- Holds eight rear brackets, of add-in cards or blank, inside a PC case. The cards plug in towards the left.
- Datum (mm): x 0 at the case's middle, y 0 at the rear wall's inner face, z 0 at the case's underside; x right, y back, z up.
- Brackets: middles at z 132 and every 20.32 above; 18.4 wide, back face at y -13.8.
- Each bracket's tab lies at x 37.6 and runs 11.4 rearward. Its M3 screw goes in from the right, 5.1 behind the back face and 9.2 below the middle.
- Each bracket's tongue is 10.2 wide and ends at x -82.4.
- Ports lie between x -56 and 25 and are up to 12 high. They face a rear wall window of 100x168, centre x -15, z 203.1.
- The rear wall carries the frame. It has two 3.2 holes for welding pins, at x -65 and 25, z 297.
- Heaviest card about 0.5 kg, road shocks 5 g: 0.5 x 9.81 x 5 = 25 N.
- Air of 0 to 50 °C; 200 frames a year.

Eight brackets need a screw face at the right, a catch at the left and a way through for their ports. One piece of 1.21 mm DC01, laser cut and folded, gives all three. It is spot welded to the rear wall and powder coated with the case.

- **Recess:** the face stands 13.8 mm ahead of the rear wall, so the 11.4 mm tabs and their screws stay inside the case.
- **Shelf:** the right edge turns rearward at x 37.6. Eight 4.2 mm holes take M3 clinch nuts, so a card is freed from the open right side. The holes' edges lie only 0.8 mm from the bend, and folding would pull them out of round if they were cut at full size, which a clinch nut does not bear. So the laser's flat pattern has them at 3 mm, and they are drilled out to 4.2 mm once the shelf is folded. The model shows them finished.
- **Lip:** the left edge turns 8 mm forward and has a slot 11 mm wide for each tongue, 0.4 mm clear on either side. The tongue enters as the card is plugged in.
- **Windows:** 96 x 14 mm each. The 6.3 mm bars between them back the brackets' edges.
- **Feet:** the upper and lower flanges end in 14 mm feet flat on the rear wall. Two 3.2 mm holes in the upper foot pin the frame for welding.

The model, in build123d:

```python
"""Slot frame. Recessed rear wall for the card brackets: a shelf for their screws, a slotted lip for their tongues.
Here y runs from the case's front face: the brief's y 0, the rear wall's inner face, is at REAR, 406.79."""

from build123d import *

X, Y, Z = Vector(1, 0, 0), Vector(0, 1, 0), Vector(0, 0, 1)
DEPTH = 408
T, BEND_R = 1.21, 1.0  # 18 gauge sheet, inside radius
FIT = 0.3
RO = T + BEND_R
RELIEF, CORNER = 0.9, RO + 0.5  # width of a bend relief, and its depth from the outer face: as the brake needs them
REAR = DEPTH - T
PIN_HOLE, PIN_INSET = 3.2, 8  # two pins hold each piece in its place while it is welded; they stand so far from its bend
FRAME_PINS = (-65, 25)
M3_CLINCH = 4.2
SLOT_STEP, SLOT_Z0 = 20.32, 132
SLOT_Z = [SLOT_Z0 + k * SLOT_STEP for k in range(8)]  # middles of the brackets
FRAME_Y, SHELF_X, KEEPER_X, KEEPER_L, FRAME_Z, FRAME_FOOT = 393, 37.6, -79, 8, (113, 289), 14
PORT_WINDOW_X = -15
PORT_WINDOW = (96, 14)
BRACKET_W = 18.4
TONGUE_W = 10.2
BRACKET_SCREW = (5.1, -BRACKET_W / 2)


def at(point, axis=Z, x=None):
    """The place at point whose z runs along axis."""
    return Location(Plane(origin=point, z_dir=axis, x_dir=x or (Y if abs(Vector(axis).X) > 0.5 else X)))


def wall_y(y):
    """Sketch plane across the case: (x, z), facing the front."""
    return Plane.XZ.offset(-y)


def block(xs, ys, zs):
    (x0, x1), (y0, y1), (z0, z1) = sorted(xs), sorted(ys), sorted(zs)
    return Solid.make_box(x1 - x0, y1 - y0, z1 - z0, Plane((x0, y0, z0)))


def folded(plane, points, length, t=T, r=BEND_R):
    """Bent sheet: one face runs through the points on plane, and the metal lies to their left."""
    points = [Vector(p) for p in points]
    ways = [(b - a).normalized() for a, b in zip(points, points[1:])]
    lefts = [Z.cross(w) for w in ways]
    others = [p + (a + b) * (t / (1 + a.dot(b))) for p, a, b in zip(points, lefts[:1] + lefts, lefts + lefts[-1:])]
    section = Face(Wire.make_polygon(points + others[::-1]))
    for near, far, a, b in zip(points[1:], others[1:], ways, ways[1:]):
        for corner, radius in zip((near, far), (r + t, r) if a.cross(b).Z > 0 else (r, r + t)):
            section = section.fillet_2d(radius, [section.vertices().sort_by_distance(corner)[0]])
    return Solid.extrude(plane * section, plane.z_dir * length)


def flange(a, b, out, up, length, foot=0, relief=RELIEF, t=T, r=BEND_R):
    """Folds a flange on the sheet in hand. a to b is the bend's outer corner; the sheet runs toward it along out and turns along up.
    A foot turns on outward at the flange's end. Without reliefs, the sheet ends where the bend begins."""
    a, b = Vector(a), Vector(b)
    along = out.cross(up)
    plane, width = Plane(a if (b - a).dot(along) > 0 else b, out, along), (b - a).length
    if relief:
        notches = [block((-r - t - 0.5, t), (0, t), side) for side in ((-relief, 0), (width, width + relief))]
        add(plane * block((-r - t, t), (0, t), (0, width)).fuse(*notches), mode=Mode.SUBTRACT)
    legs = [(0, length - t), (foot, length - t)] if foot else [(0, length)]
    add(folded(plane, [(-r - t - 0.4, 0), (0, 0), *legs], width, t, r))


(low, high), back = FRAME_Z, REAR - FRAME_Y
xs, zs = (KEEPER_X + CORNER, SHELF_X - CORNER), (low + RO + 0.5, high - CORNER)
with BuildPart() as frame:
    add(block(xs, (FRAME_Y, FRAME_Y + T), (low + RO, high - RO)))
    add(block((KEEPER_X + RO, SHELF_X - RO), (FRAME_Y, FRAME_Y + T), zs))
    for z, out in ((low, -Z), (high, Z)):
        flange((xs[0], FRAME_Y, z), (xs[1], FRAME_Y, z), out, Y, back, foot=FRAME_FOOT, relief=0)
    flange((SHELF_X, FRAME_Y, zs[0]), (SHELF_X, FRAME_Y, zs[1]), X, Y, back - FIT, relief=0)
    flange((KEEPER_X, FRAME_Y + T, zs[0]), (KEEPER_X, FRAME_Y + T, zs[1]), -X, -Y, KEEPER_L, relief=0)
    with BuildSketch(wall_y(FRAME_Y + T)):
        with Locations(*[(PORT_WINDOW_X, z) for z in SLOT_Z]):
            RectangleRounded(*PORT_WINDOW, 1)
    extrude(amount=T, mode=Mode.SUBTRACT)
    for z in SLOT_Z:
        add(block((KEEPER_X, KEEPER_X + CORNER), (FRAME_Y + T - RO - 0.1, FRAME_Y + T), (z - TONGUE_W / 2 - 0.4, z + TONGUE_W / 2 + 0.4)), mode=Mode.SUBTRACT)
    with Locations(*[(SHELF_X, FRAME_Y, z) for z in SLOT_Z]), Locations(at((0, *BRACKET_SCREW), X)):
        Hole(M3_CLINCH / 2, 2 * T)  # as finished: laser cut at 3, and drilled out once the shelf is folded
    with Locations(*[at((x, REAR, high + PIN_INSET), Y) for x in FRAME_PINS]):
        Hole(PIN_HOLE / 2)

result = frame.part
```
